- Sits on a small geared motor and slowly turns a film wheel in a projector.
- Heights are from the motor's mounting face.
- Shaft: 5 mm, with two flats 3 mm apart from height 4, where there is a shoulder, to its end at 10.
- Film wheel: acetal, 100 teeth, module 0.5, 20 degree pressure angle. Its teeth run out to points, 51.4 mm across, from a root circle of 48.4 mm. They lie between 8.2 and 10.1; its axis is 30 mm away.
- The wheel arrives sideways on a drawer and must slip into mesh at any position.
- Room: a well 12.4 mm across, clear up to 12.8.
- Allow 2 N at the teeth, about one turn a minute, in a quiet bedroom.
- 100,000 a year.

The centre distance leaves a 5 mm pitch radius: 20 teeth of module 0.5, for 5:1. I mould the gear in nylon, since unlike plastics wear less and run more quietly together, and the wheel is acetal.

Ordinary flat tips could meet the wheel's tips head-on as the drawer shuts. These teeth run out to points, so they slide aside and turn into mesh. They reach 11.4 mm across, inside the well. The face is 2.8 mm wide, from 7.3 to 10.1, and covers the wheel's teeth, with 0.9 mm to spare below.

At a tooth's root, 0.74 mm thick, 2 N at the tip gives 6 × 2 × 1.5 / (1.9 × 0.74²) = 17 MPa, which nylon bears easily.

A 7.8 mm hub reaches down to the shaft's shoulder, which sets the height. The bore is 0.1 mm under size, on the round and on the flats, and grips without a screw.

The part in CadQuery (millimetres):

```python
"""Drive gear. Drawn from the motor's face; the bore grips a shaft of 5 with flats 3 apart, and sits on its shoulder."""

import math
import cadquery as cq

DRAFT = 1
TRAY_TOP = 21.3
MODULE = 0.5
GEAR_TEETH = 20
BACKLASH = 0.1
GEAR_FACE = 2.8
MOTOR_Z = 11.2
SLOPE = math.tan(math.radians(DRAFT))


def polar(r, angle):
    return r * math.cos(math.radians(angle)), r * math.sin(math.radians(angle))


def toothed(plane, teeth):
    """Outline of a 20 degree involute wheel, with a tooth on +X. The tips are pointed, so that they cannot butt as the tray shuts."""
    pitch = MODULE * teeth / 2
    base, root, shoulder, tip = pitch * math.cos(math.radians(20)), pitch - 1.6 * MODULE, pitch + 0.7 * MODULE, pitch + 1.4 * MODULE
    involute = lambda r: math.tan(a := math.acos(base / r)) - a
    half = lambda r: math.degrees((math.pi * MODULE - BACKLASH) / 4 / pitch + involute(pitch) - involute(r))
    step = 360 / teeth

    outline = plane.moveTo(*polar(root, -half(base)))
    for k in range(teeth):
        mid = k * step
        rise, fall = ([polar(r, mid + side * half(r)) for r in (base, pitch, shoulder)] for side in (-1, 1))
        outline = (
            outline.lineTo(*rise[0])
            .threePointArc(rise[1], rise[2])
            .lineTo(*polar(tip, mid))
            .lineTo(*fall[2])
            .threePointArc(fall[1], fall[0])
            .lineTo(*polar(root, mid + half(base)))
            .lineTo(*polar(root, mid + step - half(base)))
        )
    return outline.close()


wheel = toothed(cq.Workplane("XY", origin=(0, 0, TRAY_TOP - MOTOR_Z)), GEAR_TEETH).extrude(-GEAR_FACE)

hub = (
    cq.Workplane("XZ")
    .polyline([(0, 4), (3.9, 4), (3.9 + 4 * SLOPE * 0.6, 8), (0, 8)])
    .close()
    .revolve(360, (0, 0, 0), (0, 1, 0))
)

bore = (
    cq.Workplane("XY")
    .circle(4.9 / 2)
    .extrude(12)
    .intersect(cq.Workplane("XY").box(6, 2.9, 12, centered=(True, True, False)))
)

result = wheel.union(hub).cut(bore)
```
